An installer punching cable into a six-port module has to see which colour goes where, for both T568A and T568B. Design the carrier of that print. It goes on the flat black ABS back of the module's rear cover, between two rows of terminals.

From the cover's centre, the openings for the terminals begin 10.2 mm above and below, and the cable-tie bridges begin 46.6 mm to either side. Hands, wires and ties brush over the area during wiring; after that it is left alone in a dry room between -10 and 60 °C. The quantity is 200,000 a year.

The print needs all the area it can get, since two colour schemes for six ports share it. A white PET film, 0.1 mm thick with adhesive on its back, gives the colours a clean ground and lies flat under the wires.

The free area is 93.2 x 20.4 mm. I use 90 x 17 mm, which leaves 1.6 mm at each end and 1.7 mm along each row, so a label stuck on slightly askew still stays off the openings and bridges. The corners are rounded to 1 mm, because wires and fingers drag across them and a sharp corner peels first. The outline is simple enough for a steel-rule die.

The part in FreeCAD (millimetres):

```python
"""Wiring label."""

import FreeCAD as App
import Part
from FreeCAD import Vector

FILM = 0.1
LABEL_W, LABEL_H, LABEL_R = 90, 17, 1

label = Part.makeBox(LABEL_W, LABEL_H, FILM, Vector(-LABEL_W / 2, -LABEL_H / 2, 0))
corners = [
    e for e in label.Edges
    if abs(e.Vertexes[0].X - e.Vertexes[1].X) < 1e-6
    and abs(e.Vertexes[0].Y - e.Vertexes[1].Y) < 1e-6
]
result = label.makeFillet(LABEL_R, corners)
Part.show(result)
```
